We need the front end of a servo motor: it bolts to the machine and holds the main bearing. Datum is the mounting face, plus toward the load.
- Machine: 130 mm square flange, 110 h7 pilot, four M8 bolts on a 145 mm circle, flat plate around the pilot.
- Bearing: 62 mm outside, 16 wide, from −22 to −6. It brings 1,320 N sideways and 450 N either way along the shaft. Just ahead of it a shim and a circlip turn with the shaft, out to 21 mm radius and forward to −4.2.
- A 2 mm steel plate, 96 mm across, clamps the bearing from behind with four M4 screws on an 82 mm circle, in line with the M8 bolts. The ring must stand 0.2 mm proud for it.
- Shaft seal: 47 mm outside, from −2 to +5, with a second seal ahead of it to +11. Pulleys come back to +13.
- Housing: joint at −30, 122.5 H6 register, M5 threads at (36, 59) and its quarter turns, O-ring of 1.5 mm cord.
- Winding ends start at −26.5, out to 57 mm radius.

Coolant reaches the front. 6,000 a year.

All the shaft load leaves the motor through this piece, so the flange is 11 mm thick and the bearing seat is bored straight into the casting. Gravity die cast A356 keeps such thick sections sounder than pressure casting would, which matters where the seal's seat is cut from solid metal.

The bearing seat is 15.8 mm deep, so a 16 mm ring stands 0.2 mm proud and the plate springs onto it. The hub ends at +12, 1 mm short of a pulley.

Eight pockets, 7.5 mm deep, lighten the face inside the pilot. They leave a 4 mm web, stiffened by 4.5 mm ribs in front and eight more behind. The back is hollow to 57.6 mm radius at its mouth, which clears the winding.

The M5 heads sit in counterbores 5.5 mm deep, 0.5 mm below the face, so the machine's plate lies flat. The spigot is 122.47 mm, with the O-ring groove between two lands.

The part in FreeCAD (millimetres):

```python
"""Front shield."""

import FreeCAD as App
import Part
from FreeCAD import Vector
import math

FLANGE = 130
FLANGE_T = 11
FLANGE_CORNER_D = 165
FLANGE_CORNER_R = 4
BOLT_CIRCLE = 145
BOLT_HOLE = 9
PILOT_D = 109.98  # 110 h7
PILOT_H = 6
HUB_D = 57
HUB_H = 12
RIBS = 8
RIB_W = 4.5
POCKET_IN, POCKET_OUT = 36, 50
POCKET_DEPTH = 7.5
POCKET_R = 1.8
BODY = 130  # across the lobes, before SKIRT_NARROWING and draft
LOBE = 83
LOBE_R = 5.5
CHANNEL_SLANT = 9
SKIRT = 30
SKIRT_DRAFT = 1
SKIRT_NARROWING = 0.4
GRAVITY_STOCK = 1.1
LEAD_IN = 0.5
FRONT_SCREW_AT = (36, 59)
FRONT_SCREW_BORE, FRONT_SCREW_SINK = 9.5, 5.5
SPIGOT_L = 5
SPIGOT_PLAY = 0.03
FRONT_BORE = 122.5  # the housing's register
GROOVE_W, GROOVE_DEPTH = 2, 1.15
SEAL = (28, 47, 7)  # DIN 3760 lip seal: shaft, seat, width
SEAL_Z = -2
FRONT_BEARING = (30, 62, 16)  # 6206
FRONT_BEARING_Z = -22
BEARING_NIP = 0.2  # the outer ring stands 0.08 to 0.2 out of its seat, so the retainer springs onto it
RETAINER_D = 96
RETAINER_BORE = 54
RETAINER_CIRCLE = 82
PITCH = {2.5: 0.45, 3: 0.5, 4: 0.7, 5: 0.8, 8: 1.25}
TAP_DRILL = {2.5: 2.05, 3: 2.5, 4: 3.3, 5: 4.2, 8: 6.8}
CLEARANCE = {2.5: 2.9, 3: 3.4, 4: 4.5, 5: 5.5}
TAP_DEPTH = {"front": 12, "rear": 8.5, "retainer": 9.5, "box": 8, "earth": 8, "power": 6.5, "signal": 6, "cover": 9.5, "hub": 22}
ORIGIN, X_AXIS, Z_AXIS = Vector(0, 0, 0), Vector(1, 0, 0), Vector(0, 0, 1)


def polar(r, angle):
    return r * math.cos(math.radians(angle)), r * math.sin(math.radians(angle))


def turned(point, angle):
    x, y = point
    c, s = polar(1, angle)
    return x * c - y * s, x * s + y * c


def pinwheel(point):
    return [turned(point, a) for a in (0, 90, 180, 270)]


def drill_depth(d, depth):
    """A blind tapped hole is drilled three pitches deeper than its thread."""
    return round(depth + 3 * PITCH[d], 1)


BOLT_HOLES = pinwheel(polar(BOLT_CIRCLE / 2, 45))
RETAINER_HOLES = pinwheel(polar(RETAINER_CIRCLE / 2, 45))


def joined(corners):
    """A closed wire; each corner is one point or the three points of an arc, with lines in between."""
    curves = []
    for k, corner in enumerate(corners):
        before = corners[k - 1][-1]
        if (corner[0] - before).Length > 1e-6:
            curves.append(Part.LineSegment(before, corner[0]))
        if len(corner) == 3:
            curves.append(Part.Arc(*corner))
    return Part.Wire([c.toShape() for c in curves])


def arc(centre, radius, start, end, z):
    """The three points of an arc at height z."""
    points = [polar(radius, a) for a in (start, (start + end) / 2, end)]
    return [Vector(centre[0] + x, centre[1] + y, z) for x, y in points]


def polygon(points, rounds=None):
    """A closed wire through points; rounds gives a radius by the corner's index."""
    corners = []
    for k, point in enumerate(points):
        radius = (rounds or {}).get(k)
        if not radius:
            corners.append([point])
            continue
        a = (points[k - 1] - point).normalize()
        b = (points[(k + 1) % len(points)] - point).normalize()
        half = a.getAngle(b) / 2
        setback = radius / math.tan(half)
        middle = (a + b).normalize() * (radius / math.sin(half) - radius)
        corners.append([point + a * setback, point + middle, point + b * setback])
    return joined(corners)


def section(points, rounds=None):
    """A half section (r, z) revolved about z; rounds gives a radius by the corner's index."""
    face = Part.Face(polygon([Vector(r, 0, z) for r, z in points], rounds))
    return Part.makeSolid(face.revolve(ORIGIN, Z_AXIS, 360).Shells[0])


def bore(points):
    """All that lies between a contour and the axis."""
    return section([(0, points[0][1]), *points, (0, points[-1][1])])


def skin(points):
    """All that lies outside a contour."""
    return section([(FLANGE, points[0][1]), *points, (FLANGE, points[-1][1])])


def drafted(outline, z, depth, angle, narrowing=0):
    """A solid from z downward that narrows by the draft angle."""
    end = narrowing + depth * math.tan(math.radians(angle))
    return Part.makeLoft([outline(z, narrowing), outline(z - depth, end)], True, True)


def around(shape, count, start=0):
    return [shape.rotated(ORIGIN, Z_AXIS, start + k * 360 / count) for k in range(count)]


def tapped_hole(d, depth):
    """A blind tapped hole from z = 0 downward."""
    core, end = TAP_DRILL[d] / 2, drill_depth(d, depth)
    return section([(0, 0), (d / 2, 0), (d / 2, -depth), (core, -depth), (core, -end), (0, -end - core * math.tan(math.radians(20)))])


def spigot(d, way):
    """A joint face at z = 0 with its spigot, O-ring groove and lead-in; way is the side on which the spigot stands."""
    r, land = (d - SPIGOT_PLAY) / 2, (SPIGOT_L - GROOVE_W) / 2
    root = d / 2 - GROOVE_DEPTH
    points = [(r, 0), (r, land), (root, land), (root, land + GROOVE_W), (r, land + GROOVE_W), (r, SPIGOT_L - LEAD_IN), (r - LEAD_IN, SPIGOT_L)]
    return [(x, way * z) for x, z in points]


def flange_outline(z, narrowing=0):
    """A square with its corners cut by a circle, and rounded."""
    big, small = FLANGE_CORNER_D / 2, FLANGE_CORNER_R
    x = FLANGE / 2 - small
    y = math.sqrt((big - small) ** 2 - x ** 2)
    lean = math.degrees(math.atan2(y, x))
    corners = []
    for a in (0, 90, 180, 270):
        corners += [
            arc(turned((x, y), a), small - narrowing, a, a + lean, z),
            arc((0, 0), big - narrowing, a + lean, a + 90 - lean, z),
            arc(turned((y, x), a), small - narrowing, a + 90 - lean, a + 90, z)]
    return joined(corners)


def body_outline(z, narrowing=0):
    half, lobe = BODY / 2 - narrowing, LOBE / 2 - narrowing
    slant = CHANNEL_SLANT + 2 * narrowing * math.tan(math.radians(22.5)) * math.cos(math.radians(45))
    quarter = [(half, lobe), (lobe + slant, lobe), (lobe, lobe + slant), (lobe, half)]
    points = [Vector(*turned(p, a), z) for a in (0, 90, 180, 270) for p in quarter]
    rounds = {k: LOBE_R - narrowing if k % 4 in (0, 3) else LOBE_R + narrowing for k in range(len(points))}
    return polygon(points, rounds)


def rib_outline(z, narrowing=0):
    x, y = 12 - narrowing, 2 - narrowing
    return polygon([Vector(47 - x, -y, z), Vector(47 + x, -y, z), Vector(47 + x, y, z), Vector(47 - x, y, z)])


def boss_outline(z, narrowing=0):
    r = RETAINER_CIRCLE / 2
    return joined([arc((r, 0), 5 - narrowing, -90, 90, z), arc((r - 5, 0), 5 - narrowing, 90, 270, z)])


def pocket_outline(z, narrowing=0):
    """The pocket between the rib on the x axis and the next one."""
    step, r = 360 / RIBS, POCKET_R - narrowing
    outer, inner = POCKET_OUT - POCKET_R, POCKET_IN + POCKET_R
    a = math.degrees(math.asin((RIB_W / 2 + POCKET_R) / outer))
    b = math.degrees(math.asin((RIB_W / 2 + POCKET_R) / inner))
    return joined([
        arc(polar(outer, a), r, -90, a, z),
        arc((0, 0), POCKET_OUT - narrowing, a, step - a, z),
        arc(polar(outer, step - a), r, step - a, step + 90, z),
        arc(polar(inner, step - b), r, step + 90, step + 180 - b, z),
        arc((0, 0), POCKET_IN + narrowing, step - b, b, z),
        arc(polar(inner, b), r, 180 + b, 270, z)])


BEARING_SHOULDER = FRONT_BEARING_Z + FRONT_BEARING[2]
RETAINER_FACE = FRONT_BEARING_Z + BEARING_NIP
PILOT_CONTOUR = [(PILOT_D / 2, 0), (PILOT_D / 2, PILOT_H - LEAD_IN), (PILOT_D / 2 - LEAD_IN, PILOT_H)]
HUB_FACE = [(HUB_D / 2 + LEAD_IN, HUB_H + 2 * GRAVITY_STOCK), (HUB_D / 2 + LEAD_IN, HUB_H - 2 * LEAD_IN), (HUB_D / 2 - LEAD_IN, HUB_H)]
SEAL_BORE = [(SEAL[1] / 2 + LEAD_IN, HUB_H), (SEAL[1] / 2, HUB_H - LEAD_IN), (SEAL[1] / 2, SEAL_Z), (SEAL[1] / 2 - 3, SEAL_Z)]
FRONT_BEARING_BORE = [
    (FRONT_BEARING[1] / 2 + LEAD_IN, RETAINER_FACE), (FRONT_BEARING[1] / 2, RETAINER_FACE + LEAD_IN), (FRONT_BEARING[1] / 2, BEARING_SHOULDER),
    (RETAINER_BORE / 2, BEARING_SHOULDER), (RETAINER_BORE / 2, SEAL_Z - 2), (SEAL[1] / 2 - 3, SEAL_Z - 2), (SEAL[1] / 2 - 3, SEAL_Z)]
FRONT_SPIGOT = [(r, z - SKIRT) for r, z in spigot(FRONT_BORE, -1)]
FRONT_WEB_Z = PILOT_H - POCKET_DEPTH - 4
HUB_CORE_D = 38


def front_shield_casting():
    stock, end = GRAVITY_STOCK, -SKIRT - SPIGOT_L
    hub_end, pilot, seat = RETAINER_FACE - stock, PILOT_D / 2 + stock, FRONT_BEARING[1] / 2 - stock
    # Flange and skirt
    part = drafted(flange_outline, stock, FLANGE_T + stock, 1)
    part = part.fuse(drafted(body_outline, -FLANGE_T, SKIRT + stock - FLANGE_T, SKIRT_DRAFT, SKIRT_NARROWING))
    # Pilot, hub and spigot
    part = part.fuse(section([(0, 0), (pilot + 0.3, 0), (pilot, PILOT_H), (HUB_D / 2 + 0.4, PILOT_H), (HUB_D / 2, HUB_H + stock), (0, HUB_H + stock)], {3: 1.5}))
    part = part.fuse(bore([(FRONT_BORE / 2 + stock + 0.3, -SKIRT), (FRONT_BORE / 2 + stock, end)])).removeSplitter()
    # Room for the coil ends
    part = part.cut(section([(57.6, end), (56.6, FRONT_WEB_Z), (POCKET_IN + 0.6, FRONT_WEB_Z), (POCKET_IN, hub_end), (0, hub_end), (0, end)], {1: 2, 2: 1.5}))
    # Inner ribs and the retainer's bosses
    rib = drafted(rib_outline, FRONT_WEB_Z + 1, 8, 3.5)
    part = part.multiFuse(around(rib, RIBS)).removeSplitter()
    boss = drafted(boss_outline, FRONT_WEB_Z + 1, FRONT_WEB_Z + 1 - hub_end, 2.5)
    part = part.multiFuse(around(boss, 4, 45)).removeSplitter()
    # One core runs through the hub from inside; the seal's seat is bored from the solid
    part = part.cut(bore([(HUB_CORE_D / 2, HUB_H + stock), (HUB_CORE_D / 2 + 0.7, SEAL_Z - 2 - stock),
                          (RETAINER_BORE / 2 - stock - 0.2, SEAL_Z - 2 - stock), (RETAINER_BORE / 2 - stock, BEARING_SHOULDER - stock),
                          (seat - 0.6, BEARING_SHOULDER - stock), (seat, hub_end)]))
    # Pockets between the ribs
    pocket = drafted(pocket_outline, PILOT_H, POCKET_DEPTH, 3)
    pocket = pocket.makeFillet(1, [e for e in pocket.Edges if abs(e.CenterOfMass.z - PILOT_H + POCKET_DEPTH) < 0.01])
    return part.cut(around(pocket, RIBS))


part = front_shield_casting()
part = part.cut(skin(PILOT_CONTOUR))
part = part.cut(skin(FRONT_SPIGOT))
part = part.cut(bore(SEAL_BORE))
part = part.cut(bore(HUB_FACE))
part = part.cut(bore(FRONT_BEARING_BORE))
part = part.cut(Part.makeCylinder(RETAINER_D / 2, 2 * GRAVITY_STOCK, Vector(0, 0, RETAINER_FACE - 2 * GRAVITY_STOCK)))
for x, y in BOLT_HOLES:
    part = part.cut(Part.makeCylinder(BOLT_HOLE / 2, FLANGE_T + 1, Vector(x, y, -FLANGE_T - 1)))
for x, y in pinwheel(FRONT_SCREW_AT):
    part = part.cut(Part.makeCylinder(CLEARANCE[5] / 2, SKIRT + 1, Vector(x, y, -SKIRT - 1)))
    part = part.cut(Part.makeCylinder(FRONT_SCREW_BORE / 2, FRONT_SCREW_SINK + 1, Vector(x, y, -FRONT_SCREW_SINK)))
retainer_hole = tapped_hole(4, TAP_DEPTH["retainer"]).rotated(ORIGIN, X_AXIS, 180)
for x, y in RETAINER_HOLES:
    part = part.cut(retainer_hole.translated(Vector(x, y, RETAINER_FACE)))

result = part.removeSplitter()
Part.show(result)
```
